The outer end of a gear housing needs a cover that also guides a sprung push-in driver for the tool clamp. Measure outward from the spindle's axis, which lies across the opening's centre.

The housing has a 58 mm bore, widened to 60.4 mm between 32.9 and 35 to hold an O-ring, with a seat round it at 35 mm; its end face is at 40.5. There is room for a cover 70 mm square. Inside, a 57 mm gear turns with the spindle and reaches 28.5 mm. Where the driver enters, the spindle's surface is at 19 mm.

The driver's axis is 7.5 mm from the opening's centre, toward the tool. It has an 18 mm piston and an 11.2 mm stem whose tip rests at 21 mm, and it travels 9.5 mm inward. Its spring is 17.2 mm outside, needs 17 mm of length at rest below the piston at 37.4, and pushes with up to 39 N. A stop plate will close the driver's bore. Grease stays in, coolant out; the grease must be topped up from here.

Loads are light, so C45 will do. The cover is milled from both sides, and the driver's bore is finished with a boring tool so that the piston's seal runs well.

A 57.96 mm plug centres the cover in the housing and stops at 29.5, 1 mm short of the gear. An O-ring sits round the plug. Four ears on a 49.5 mm square take M6 screws and keep the rest of the outline round.

The driver needs a long guide, so a 25 mm boss reaches in to 19.6, leaving 0.6 mm to the spindle. The 18 mm bore ends at 20.4. That leaves a floor only 0.8 mm thick, which carries the spring's 39 N and steers the stem through an 11.3 mm hole. It is the thinnest place, and the spring's length asks for it.

A raised pad at 40.5 with four M4 threads takes the stop plate. Two small screw holes serve for grease.

CAD program (CadQuery, mm):

```python
"""End cover."""

from math import acos, cos, hypot, radians, sin, tan
import cadquery as cq

FIT = 0.04
INPUT_BORE = 58
CAM_X = -7.5
COVER_D = 60.2
COVER_FACE = 38
COVER_SEAT, COVER_BACK = 35, 29.5
EAR_PITCH, EAR_D, EAR_BLEND, GREASE_AT = 49.5, 13, 2.5, (21, 15.5)
PLATE = (36, 28)
PLATE_C = 3.5
PLATE_PITCH = (26.5, 15.5)
PAD_TOP = 40.5
BOSS_D = 25
BOSS_END = 19.6
SPRING_SEAT = 20.4
PISTON_D = 18
GUIDE_D = 11.3

COVER_IN = [
    (GUIDE_D / 2, BOSS_END),
    (GUIDE_D / 2, SPRING_SEAT - 0.3),
    (GUIDE_D / 2 + 0.3, SPRING_SEAT),
    (PISTON_D / 2, SPRING_SEAT),
    (PISTON_D / 2, PAD_TOP - 0.7),
    (PISTON_D / 2 + 0.4, PAD_TOP),
]
GREASE_HOLES = [(GREASE_AT[0], s * GREASE_AT[1]) for s in (1, -1)]


def corners(w, h, x=0):
    return [(x + a * w / 2, b * h / 2) for a in (-1, 1) for b in (-1, 1)]


def bored(*wall):
    """The room inside a turned wall."""
    return (
        cq.Workplane("XZ")
        .polyline([(0, wall[0][1]), *wall, (0, wall[-1][1])])
        .close()
        .revolve(360, (0, 0, 0), (0, 1, 0))
    )


def tapped(d, core, thread, depth):
    """A blind tapped hole below z = 0, with the drill's point."""
    return (
        cq.Workplane("XZ")
        .polyline([
            (0, 0),
            (0, -depth - core / 2 * tan(radians(20))),
            (core / 2, -depth),
            (core / 2, -thread),
            (d / 2, -thread),
            (d / 2, 0),
        ])
        .close()
        .revolve(360, (0, 0, 0), (0, 1, 0))
    )


M4_TAP = (4, 3.3, 6.5, 8)


def polar(r, angle):
    return r * cos(angle), r * sin(angle)


def cover_outline(z):
    """The round cover with its four ears, blended into the rim."""
    rim, ear = COVER_D / 2, EAR_D / 2
    reach = hypot(EAR_PITCH / 2, EAR_PITCH / 2)
    to_blend = rim + EAR_BLEND
    # angle between an ear and the centre of its blend, seen from the axis
    spread = acos(
        (reach**2 + to_blend**2 - (ear + EAR_BLEND) ** 2) / (2 * reach * to_blend)
    )

    def ear_end(middle, side):
        ex, ey = polar(reach, middle)
        bx, by = polar(to_blend, middle + side * spread)
        share = ear / (ear + EAR_BLEND)
        return ex + (bx - ex) * share, ey + (by - ey) * share

    outline = cq.Workplane("XY", origin=(0, 0, z)).moveTo(
        *polar(rim, radians(-45) + spread)
    )
    for angle in (45, 135, 225, 315):
        middle = radians(angle)
        outline = (
            outline
            .threePointArc(polar(rim, radians(angle - 45)), polar(rim, middle - spread))
            .tangentArcPoint(ear_end(middle, -1), relative=False)
            .threePointArc(polar(reach + ear, middle), ear_end(middle, 1))
            .tangentArcPoint(polar(rim, middle + spread), relative=False)
        )
    return outline.close()


plate = (
    cq.Workplane("XY", origin=(CAM_X, 0, COVER_FACE))
    .rect(*PLATE)
    .extrude(PAD_TOP - COVER_FACE)
    .edges("|Z")
    .chamfer(PLATE_C)
)
spigot = (
    cq.Workplane("XY", origin=(0, 0, COVER_BACK))
    .circle((INPUT_BORE - FIT) / 2)
    .extrude(COVER_SEAT - COVER_BACK)
    .faces("<Z")
    .edges()
    .chamfer(0.5)
)
boss = (
    cq.Workplane("XY", origin=(CAM_X, 0, BOSS_END))
    .circle(BOSS_D / 2)
    .extrude(COVER_BACK - BOSS_END)
)

cover = (
    cover_outline(COVER_SEAT)
    .extrude(COVER_FACE - COVER_SEAT)
    .union(plate)
    .union(spigot)
    .union(boss)
    .cut(bored(*COVER_IN).translate((CAM_X, 0, 0)))
)
cover = (
    cover
    .copyWorkplane(cq.Workplane("XY", origin=(0, 0, PAD_TOP)))
    .pushPoints(corners(EAR_PITCH, EAR_PITCH))
    .hole(6.6)
)
cover = (
    cover
    .copyWorkplane(cq.Workplane("XY", origin=(0, 0, PAD_TOP)))
    .pushPoints(GREASE_HOLES)
    .hole(4)
)
for x, y in corners(*PLATE_PITCH, CAM_X):
    cover = cover.cut(tapped(*M4_TAP).translate((x, y, PAD_TOP)))

result = cover
```
